Closing a quadcopter's front right arm from below, this part also has to hold the craft's nose up: the ground is at z -27, measured from the rotor axis and the arm's underside, x outward, with flight toward -63 degrees. The housing above, 10.2 mm wide with radii of 8.1 mm round the rotor axis and 5.2 mm round the pivot, meets it at z 1, and at z 4 inward of about x -44, with 1.1 mm screw pilots that start at z 3, 9.5 mm from the axis at 0 and ±137 degrees, and at z 2 at (-34, 0), and a peg of about 1.5 mm at (-49.2, -0.2); between them lie an air-cooled 7 mm motor at z 5.3, from x -9.4 to -23.4, and a 3 mm bush at z -0.7 to 1.3 for a 1.5 mm shaft ending at z -1. The arm turns 107 degrees between two stops, on a 5.4 mm stub at (-58.5, 5) over a floor at z 2.5, whose 1 mm deep grooves, 4 mm from the pivot at 230 degrees when open and 246 when folded, must hold it; one landing may put all 92 g here, 200,000 a year.

One ABS moulding does three jobs here: lid, leg and spring.

- **Leg:** a tapering crescent runs down to z -27, hollowed on its rear side. Its root would be over 5 mm thick, so it is cored from inside the pod down to z -11, against sinks and weight.
- **Shaft:** a stepped cap under the bush leaves a floor at z -1.2. The shaft ends 0.2 mm above it, and the floor limits how far the shaft can be pushed down when the rotor is pressed on.
- **Motor:** two saddles close round the can from below and take the gear's thrust.
- **Detent:** a 0.8 mm slit frees a tongue in the 1.4 mm thick neck. Its 1 mm conical bump sits at 236 degrees, 6 degrees from the open groove and 10 from the folded one, so it rests on a flank and keeps pressing the arm against its stop. Two ribs stiffen the thin cover from the screw at x -34 to the neck that carries the tongue.

Six 2.3 mm vents let cooling air out under the motor.

The part in build123d (millimetres):

```python
"""Front cover A."""

import functools
import math
from build123d import *

WALL = 1.0
STOUT = 1.05
DRAFT, SEAM = 0.7, 0.2  # degrees; the chamfer that marks a seam
SMALL_CLEAR = 1.5
SMALL_HEAD = 3.2
ARM_L, ARM_OFFSET = 58.5, 5.0  # from the rotor axis to the pivot, along and across
ARM_W, ARM_H, POD_R, KNUCKLE_R = 10.2, 10.6, 8.1, 5.2
NECK_LOW = 2.6
NECK_SEAM = 4.0
STEP_AT, STEP_SKEW, STEP_RUN = -43.7, 38, 2.4  # the oblique step down to the neck
INNER_FLANK, OUTER_FLANK = 55, 247  # where the neck's flanks leave the knuckle
EAR_R = 9.5
EAR_D = 3.8
EAR_H = 3.0
EAR_ANGLES = (0, 137, -137)
MID_SCREW, MID_SCREW_Z = (-34, 0), 1.0
VENT_X, VENT_PITCH, VENT_ROWS, VENT_D = -18.4, 5.8, 4.4, 2.3
NECK_PEG, NECK_PEG_D, DRAIN, DRAIN_D = (-49.2, -0.2), 1.6, (-8.2, 0), 1.1
PRY_NOTCH, PRY_NOTCHES = (2.2, 0.9, 0.4), [(-11.5, 1), (-26.5, -1)]  # length, width, depth; x and side
CAP_STEPS = ((7.6, -1.2), (5.5, -2.4))  # diameter and depth of the bearing cap
TONGUE_ROOT, SLIT_Y, SLIT_W = -50.5, 3.0, 0.8
LEG_L, LEG_OUT = 27, 1.7
LEG_ROOT, LEG_FOOT = (4.6, 1.6, 6.4, 0.1, 1.0), (2.8, 1.9, 2.7, 0.5, 1.5)  # half width, horn, front, back, hollow
LEG_CORE_MOUTH, LEG_CORE_END, LEG_CORE_L = (2.8, 5.1, 2.6), (1.7, 3.9, 2.75), 11  # half width, front, back
STUB_D = 5.4
PIVOT_PLAY = 0.2
DETENT_R, DETENT_ANGLE, DETENT_D, DETENT_TIP, DETENT_H = 4.0, 236, 2.2, 0.5, 1.0  # a cone with 50 degree flanks
TONGUE_RIB_Y, TONGUE_RIB_Z = 2.15, 3.9  # two ribs stiffen the cover from its screw to the tongue
LIP_TOP = 2.3
SADDLE_Z = 3
FRONT_SWEEP = -27
MOTOR_D = 7
MOTOR_L = 14
MOTOR_X, MOTOR_Z = -9.4, 5.3
SHAFT_FOOT = -1.0
SHAFT_WAY = 2.3
THRUST_PLAY = 0.2
BUSH_D = 3
CRUSH = 0.09
BUSH_L = 2
LOWER_BUSH_Z = -0.7
AXIS, SUB = (0, 0), Mode.SUBTRACT
STANDING = (Align.CENTER, Align.CENTER, Align.MIN)


def lean(height, draft=DRAFT):
    return abs(height) * math.tan(math.radians(draft))


def polar(r, angle, centre=AXIS):
    return centre[0] + r * math.cos(math.radians(angle)), centre[1] + r * math.sin(math.radians(angle))


def inset(points, by):
    """The polygon with each side moved inward."""
    turn = math.copysign(1, sum(a[0] * b[1] - a[1] * b[0] for a, b in zip(points, points[1:] + points[:1])))
    out = []
    for before, here, after in zip(points[-1:] + points[:-1], points, points[1:] + points[:1]):
        u, v = ((Vector(b) - Vector(a)).normalized() for a, b in ((before, here), (here, after)))
        move = Vector(-u.Y - v.Y, u.X + v.X) * (turn * by / (1 + u.dot(v)))
        out.append((here[0] + move.X, here[1] + move.Y))
    return out


def outline(corners, r=0):
    """A closed polygon, its corners rounded if r is given."""
    sharp = Wire.make_polygon(corners)
    return Face(sharp).fillet_2d(r, sharp.vertices()).outer_wire() if r > 0 else sharp


def lines(*corners):
    return [Edge.make_line(a, b) for a, b in zip(corners, corners[1:])]


def ring(points, z, r=0):
    return outline([(x, y, z) for x, y in points], r)


def stack(*wires):
    return Solid.make_loft(wires, ruled=True)


def prism(points, z0, z1, draft=DRAFT, r=0):
    """The outline lies at z0, and narrows toward z1."""
    return stack(ring(points, z0, r), ring(inset(points, lean(z1 - z0, draft)), z1, r))


def pad(x0, x1, y0, y1, z0, z1, draft=DRAFT):
    return prism([(x0, y0), (x1, y0), (x1, y1), (x0, y1)], z0, z1, draft)


def rib(x0, x1, y0, y1, tip, root):
    """The rectangle is the rib's tip; it thickens toward its root."""
    return pad(x0, x1, y0, y1, tip, root, -DRAFT)


def web(start, end, t, tip, root):
    """A rib from one point to another, in plan."""
    way = Vector(end) - Vector(start)
    return rib(0, way.length, -t / 2, t / 2, tip, root).moved(Location((*start, 0), (0, 0, math.degrees(math.atan2(way.Y, way.X)))))


def cone(at, d0, d1, z0, z1):
    base, height = Plane((*at, z0), x_dir=(1, 0, 0), z_dir=(0, 0, z1 - z0)), abs(z1 - z0)
    return Solid.make_cylinder(d0 / 2, height, base) if d0 == d1 else Solid.make_cone(d0 / 2, d1 / 2, height, base)


def pin(at, d, z0, z1):
    return cone(at, d, d, z0, z1)


def mouth(at, d, z, way):
    """The lead-in of a hole that starts at z and runs up (1) or down (-1)."""
    return cone(at, d + 0.7, d - 0.1, z - 0.05 * way, z + 0.35 * way)


def rod(start, end, d):
    way = Vector(end) - Vector(start)
    return Solid.make_cylinder(d / 2, way.length, Plane(start, z_dir=way))


def across(side, x0, x1, r=0):
    """A side view (y, z), drawn out from x0 to x1."""
    return Solid.extrude(Face(outline([(x0, y, z) for y, z in side], r)), (x1 - x0, 0, 0))


PIVOT = (-ARM_L, ARM_OFFSET)
ARM_END = -ARM_L - KNUCKLE_R - 1.3
EARS = [polar(EAR_R, angle) for angle in EAR_ANGLES]
DETENT = polar(DETENT_R, DETENT_ANGLE, PIVOT)


def flank(angle, side, shrink):
    """Where a flank of the neck leaves the knuckle, and where it meets the arm's side."""
    x, y = polar(KNUCKLE_R - shrink, angle, PIVOT)
    edge = side * (ARM_W / 2 - shrink)
    return (x, y), (x + (y - edge) * math.tan(math.radians(angle)), edge)


def arm_plan(shrink, z):
    """Pod, bar, neck and knuckle, seen from above."""
    half, pod = ARM_W / 2 - shrink, POD_R - shrink
    root = -math.sqrt(pod ** 2 - half ** 2)
    (inner, inner_knee), (outer, outer_knee) = flank(INNER_FLANK, 1, shrink), flank(OUTER_FLANK, -1, shrink)
    corners = [(root, -half), (pod, 0), (root, half), inner_knee, inner, polar(KNUCKLE_R - shrink, 150, PIVOT), outer, outer_knee]
    a, b, c, d, e, f, g, h = ((x, y, z) for x, y in corners)
    return Wire([Edge.make_three_point_arc(a, b, c), *lines(c, d, e), Edge.make_three_point_arc(e, f, g), *lines(g, h, a)])


def under_step(bar, neck, back=0.0):
    """All that lies under a level which steps obliquely from the bar's height to the neck's."""
    side = [(-70, -40), (-70, bar), (-back, bar), (STEP_RUN - back, neck), (40, neck), (40, -40)]
    return across(side, -60, 60).rotate(Axis.Z, 90 - STEP_SKEW).translate((STEP_AT, 0, 0))


def cover_top():
    return under_step(WALL, NECK_SEAM, WALL / 2)


def crush_seat(d, z0, z1):
    """What is pressed in crushes three flats, which takes up the moulding's scatter without bursting the collar."""
    return pin(AXIS, d + 0.02, z0, z1) & prism([polar(d - CRUSH, angle) for angle in (0, 120, 240)], z0, z1, 0)


def motor_bed(x0, x1):
    return rod((x0, 0, MOTOR_Z), (x1, 0, MOTOR_Z), MOTOR_D + 0.05)


@functools.cache
def make_rear_cover_a():
    """The cover without its leg."""
    lip = 2 * (POD_R - STOUT)
    with BuildPart() as cover:
        add(stack(arm_plan(2 * SEAM, 0), arm_plan(SEAM / 2, 1.5 * SEAM), arm_plan(SEAM / 2, ARM_H)) & cover_top())
        add(under_step(0, NECK_LOW), mode=SUB)
        with BuildPart():
            with Locations(EARS):
                Cylinder(EAR_D / 2, EAR_H, align=STANDING)
            add([web(polar(POD_R - 2 * WALL, angle), polar(EAR_R, angle), EAR_D - 0.3, 0, EAR_H) for angle in EAR_ANGLES])
            add(stack(arm_plan(-0.08, WALL), arm_plan(-0.08, ARM_H)), mode=SUB)
        for d, depth in CAP_STEPS:
            add(cone(AXIS, d, d - 0.2, 0.1, depth))
            fillet(cover.edges().group_by(Axis.Z)[0], 0.5)
        add(pin(AXIS, BUSH_D + 2 * WALL, WALL / 2, LOWER_BUSH_Z + BUSH_L))
        add(pin(MID_SCREW, SMALL_HEAD + 2 * WALL, WALL / 2, MID_SCREW_Z + WALL))
        # A lip that centres the pod
        with BuildPart():
            add(cone(AXIS, lip - 0.15, lip - 0.35, WALL / 2, LIP_TOP))
            add([pin(AXIS, lip - 2 * WALL - 0.1, 0, EAR_H), pad(-lip, -5, -lip, lip, 0, EAR_H, 0)], mode=SUB)
        # Two saddles close the motor's cradles and take the teeth's thrust; two ribs lead to the tongue
        with BuildPart():
            add([rib(x - WALL / 2, x + WALL / 2, -3.6, 3.6, SADDLE_Z, WALL / 2) for x in (MOTOR_X - WALL, MOTOR_X - MOTOR_L + 1.2)])
            add(motor_bed(MOTOR_X, MOTOR_X - MOTOR_L), mode=SUB)
        with BuildPart():
            add([web((MID_SCREW[0] + 1, y), (NECK_PEG[0], y), STOUT, TONGUE_RIB_Z, WALL / 2) for y in (-TONGUE_RIB_Y, TONGUE_RIB_Y)])
            add(under_step(WALL / 2, NECK_LOW + WALL / 2, WALL / 4), mode=SUB)
        add(cone(DETENT, DETENT_D, DETENT_TIP, NECK_LOW, NECK_LOW - DETENT_H))
        # Vents, screw holes and the pivot hole; a slit frees the tongue that carries the detent's bump
        with BuildSketch():
            with Locations((VENT_X, 0)), GridLocations(VENT_PITCH, VENT_ROWS, 3, 2):
                Circle(VENT_D / 2)
            for at, d in ((NECK_PEG, NECK_PEG_D), (DRAIN, DRAIN_D), (PIVOT, STUB_D + PIVOT_PLAY), *((at, SMALL_CLEAR) for at in (*EARS, MID_SCREW))):
                with Locations(at):
                    Circle(d / 2)
            with Locations(((TONGUE_ROOT + ARM_END) / 2, SLIT_Y)):
                SlotOverall(TONGUE_ROOT - ARM_END, SLIT_W)
        extrude(amount=MOTOR_Z, mode=SUB)
        add(pin(MID_SCREW, SMALL_HEAD, 0, MID_SCREW_Z), mode=SUB)
        add([crush_seat(BUSH_D, LOWER_BUSH_Z, LIP_TOP), mouth(AXIS, BUSH_D, LOWER_BUSH_Z + BUSH_L, -1)], mode=SUB)
        add(pin(AXIS, SHAFT_WAY, SHAFT_FOOT - THRUST_PLAY, 0), mode=SUB)
        with BuildSketch(), Locations([(x, side * ARM_W / 2) for x, side in PRY_NOTCHES]):
            Rectangle(PRY_NOTCH[0], 2 * PRY_NOTCH[1])
        extrude(amount=PRY_NOTCH[2], mode=SUB)
    return cover.part


def leg_points(z, *points):
    """Points outward and toward the nose, on the open front right arm."""
    return [Vector(LEG_OUT + out, -ahead, z).rotate(Axis.Z, -FRONT_SWEEP) for out, ahead in points]


def leg_section(half, horn, front, back, hollow, z):
    """A crescent that faces the nose."""
    a, b, c, d, e, f = leg_points(z, (-half, back), (0, front), (half, back), (horn, back), (0, hollow), (-horn, back))
    return Wire([Edge.make_three_point_arc(a, b, c), *lines(c, d), Edge.make_three_point_arc(d, e, f), *lines(f, a)])


def leg_core(half, front, back, z):
    a, b, c = leg_points(z, (-half, back), (0, front), (half, back))
    return Wire([Edge.make_three_point_arc(a, b, c), *lines(c, a)])


@functools.cache
def make_front_cover_a():
    with BuildPart() as cover:
        add(make_rear_cover_a())
        with BuildPart():
            add(stack(leg_section(*LEG_ROOT, SEAM), leg_section(*LEG_FOOT, -LEG_L)))
            add(pin(AXIS, BUSH_D + 1, SHAFT_FOOT - 0.5, WALL), mode=SUB)
        # The leg's root is cored from inside the pod
        add(stack(leg_core(*LEG_CORE_MOUTH, WALL + 0.05), leg_core(*LEG_CORE_END, -LEG_CORE_L)), mode=SUB)
    return cover.part


result = make_front_cover_a()
```
